The end bone of a robot finger carries a bonded rubber pad and reaches 27.5 mm beyond its joint; 450 are needed a year for dry indoor use. From the joint, with x toward the end and y toward the nail, the previous segment's fork is 7.3 mm wide and ends at x = 3.4 mm, a bronze bush 3.22 mm in diameter and 7.2 mm long must be carried on the axis, and a link 1.5 mm thick with a 4.6 mm eye pulls a 2 mm pin, 6.6 mm long, at (2.8, -5.8). The pad lies on the palm side of a plane that starts at (7.2, 1.2) and rises 4 degrees toward the end, has a pocket 8 x 4 mm and 2.5 mm deep that begins 4.5 mm along that plane, and presses with 10 N at x = 14 mm, or 8 N sideways.

Ten newtons 14 mm from the joint put about 32 N on the link's pin. Spread over 4.5 mm of nylon that is 3.6 MPa, so plastic is strong enough here, and it saves mass at the end of the finger. The rounded shape suits sintering in PA12, with only the holes reamed afterwards.

The tongue is 6.7 mm wide, narrower than a machined one, because printed faces vary. The bush is longer than that, so bronze and not nylon takes the side thrust in the fork. Its hole is reamed to 3.15 mm and the pin's to 1.95 mm; nylon gives more than metal and needs the tighter press.

A slit of 2.1 mm takes the link, back to x = 5.5 mm. The body's shoulder stands at 3.8 mm, 0.4 mm clear of the fork.

Glue alone would carry the pad's shear, so a stud on the flat bed fills the pad's pocket and keys it.

CAD program (FreeCAD, mm):

```python
"""Fingertip."""

import math
import FreeCAD as App
import Part
from FreeCAD import Vector


def polar(radius, degrees):
    way = math.radians(degrees)
    return Vector(radius * math.cos(way), radius * math.sin(way), 0)


PIN = 2
PRINT_PLAY = 0.15                    # what a printed face stands back from the size of a machined one
NYLON_PRESS = 0.05                   # a hole in nylon is reamed or drilled so much smaller than one in metal
LEAD_IN = 0.3
LINK_SLOT = 1.8
LINK_EYE_D = 4.6
TIP_LUG = polar(6.4, -64)
TONGUE_W = 7
LUG_R = 2.4
KNUCKLE_R = 3.6
JOINT_BUSH_D = 3.2
TIP_SHOULDER = 3.8
FINGER_TIP_ROWS = [(0.02, -7, 6.3, 6.9), (0.3, -7.5, 6.5, 7.1), (0.56, -7.1, 6.3, 6.8), (0.76, -5.6, 6, 6.1), (0.89, -3.6, 5.7, 5.1), (0.97, -1.1, 5.1, 3.5), (1, 1.2, 3.8, 1.5)]
TIP_LENGTH = 27.5
# The frame of the flat on which a pad is bonded; the pad lies on its -y side.
PAD_BED = App.Placement(Vector(7.2, 1.2, 0), App.Rotation(Vector(0, 0, 1), 4))
PAD_HEEL_R = 3.5
PAD_KEY = (4.5, 8, 4, 2.5)           # start, length, width, height
FAR = 60


def oval(x, y0, y1, half, n):
    """A section across x. Fullness 2 is an ellipse, 5 nearly a rectangle."""
    points = []
    for step in range(32):
        way = polar(1, 180 + step * 360 / 32)
        way = way * (1 / (abs(way.x) ** n + abs(way.y) ** n) ** (1 / n))
        points.append(Vector(x, (y0 + y1 + (y1 - y0) * way.x) / 2, half * way.y))
    curve = Part.BSplineCurve()
    curve.interpolate(Points=points, PeriodicFlag=True, Parameters=[float(i) for i in range(33)])
    return Part.Wire([curve.toShape()])


def outline(*corners):
    """A face through corners (x, y) or (x, y, radius)."""
    points = [Vector(c[0], c[1], 0) for c in corners]
    stops = []
    for i, corner in enumerate(corners):
        p = points[i]
        if len(corner) == 2:
            stops.append((p, None, p))
            continue
        radius = corner[2]
        back = (points[i - 1] - p).normalize()
        ahead = (points[(i + 1) % len(points)] - p).normalize()
        half = back.getAngle(ahead) / 2
        reach = radius / math.tan(half)
        middle = p + (back + ahead).normalize() * (radius / math.sin(half) - radius)
        stops.append((p + back * reach, middle, p + ahead * reach))
    edges = []
    for i, (start, middle, end) in enumerate(stops):
        if middle is not None:
            edges.append(Part.Arc(start, middle, end).toShape())
        edges.append(Part.LineSegment(end, stops[(i + 1) % len(stops)][0]).toShape())
    return Part.Face(Part.Wire(edges))


def extrude_both(face, amount):
    return face.translated(Vector(0, 0, -amount)).extrude(Vector(0, 0, 2 * amount))


def cross_hole(point, diameter):
    return Part.makeCylinder(diameter / 2, 2 * FAR, point + Vector(0, 0, -FAR))


def lead_in(point, diameter, z):
    """The chamfer at the mouth of a hole that opens toward -z."""
    return Part.makeCone(diameter / 2 + LEAD_IN + 1, diameter / 2 - LEAD_IN, 2 * LEAD_IN + 1, point + Vector(0, 0, z - 1))


def tip_skin():
    """A smooth limb through rows of x, y0, y1 and half width."""
    sections = [oval(share * TIP_LENGTH, y0, y1, half, 2.5) for share, y0, y1, half in FINGER_TIP_ROWS]
    return Part.makeLoft(sections, True, False, False, 8)


def pad_room():
    room = extrude_both(outline((0, 0, PAD_HEEL_R), (-1.2, -12), (FAR, -12), (FAR, 0)), FAR)
    start, length, width, height = PAD_KEY
    r = width / 2
    x0, x1 = start + r, start + length - r
    slot = Part.Wire([
        Part.LineSegment(Vector(x0, 0, -r), Vector(x1, 0, -r)).toShape(),
        Part.Arc(Vector(x1, 0, -r), Vector(x1 + r, 0, 0), Vector(x1, 0, r)).toShape(),
        Part.LineSegment(Vector(x1, 0, r), Vector(x0, 0, r)).toShape(),
        Part.Arc(Vector(x0, 0, r), Vector(x0 - r, 0, 0), Vector(x0, 0, -r)).toShape(),
    ])
    return room.cut(Part.Face(slot).extrude(Vector(0, -height, 0)))


def chord_end(start, toward, center):
    """Where a line that enters a circle at start leaves it again."""
    way = (toward - start).normalize()
    return start - way * (2 * way.dot(start - center))


def tongue(lug, nail):
    """The knuckle and the lug in one outline."""
    center = Vector(0, 0, 0)
    lean = math.degrees(math.atan2(lug.y, lug.x) - math.acos((KNUCKLE_R - LUG_R) / lug.Length))
    heel, toe = polar(KNUCKLE_R, lean), lug + polar(LUG_R, lean)
    front_low, front_high = Vector(lug.x + 3.5, -3, 0), Vector(lug.x + 3.5, nail, 0)
    top = Vector(1, nail, 0)
    lug_end = chord_end(lug + polar(LUG_R, -40), front_low, lug)
    knuckle_end = chord_end(polar(KNUCKLE_R, 135), top, center)
    return Part.Face(Part.Wire([
        Part.Arc(knuckle_end, polar(KNUCKLE_R, 180), heel).toShape(),
        Part.LineSegment(heel, toe).toShape(),
        Part.Arc(toe, lug + polar(LUG_R, -90), lug_end).toShape(),
        Part.LineSegment(lug_end, front_low).toShape(),
        Part.LineSegment(front_low, front_high).toShape(),
        Part.LineSegment(front_high, top).toShape(),
        Part.LineSegment(top, knuckle_end).toShape(),
    ]))


def make_tip():
    width, bush, lug = TONGUE_W, JOINT_BUSH_D, TIP_LUG
    nail, slit = FINGER_TIP_ROWS[0][2] - 0.9, LINK_SLOT / 2 + PRINT_PLAY
    shoulder = outline((TIP_SHOULDER - 3.2, 10), (TIP_SHOULDER, 2.3, 3), (TIP_SHOULDER, -1, 3), (TIP_SHOULDER + 3.5, -15), (FAR, -15), (FAR, 10))
    tip = tip_skin().common(extrude_both(shoulder, FAR))
    tip = tip.fuse(extrude_both(tongue(lug, nail), width / 2 - PRINT_PLAY)).removeSplitter()
    tip = tip.cut(pad_room().transformed(PAD_BED.toMatrix()))
    slit_end = lug.x + LINK_EYE_D / 2 + 0.4
    tip = tip.cut(Part.makeBox(slit_end + FAR, 2 * FAR, 2 * slit, Vector(-FAR, -FAR, -slit)))
    center = Vector(0, 0, 0)
    for tool in (
        cross_hole(center, bush - NYLON_PRESS),
        lead_in(center, bush, -width / 2),
        cross_hole(lug, PIN - NYLON_PRESS),
        lead_in(lug, PIN, -width / 2),
    ):
        tip = tip.cut(tool)
    return tip.removeSplitter()


result = make_tip()
Part.show(result)
```
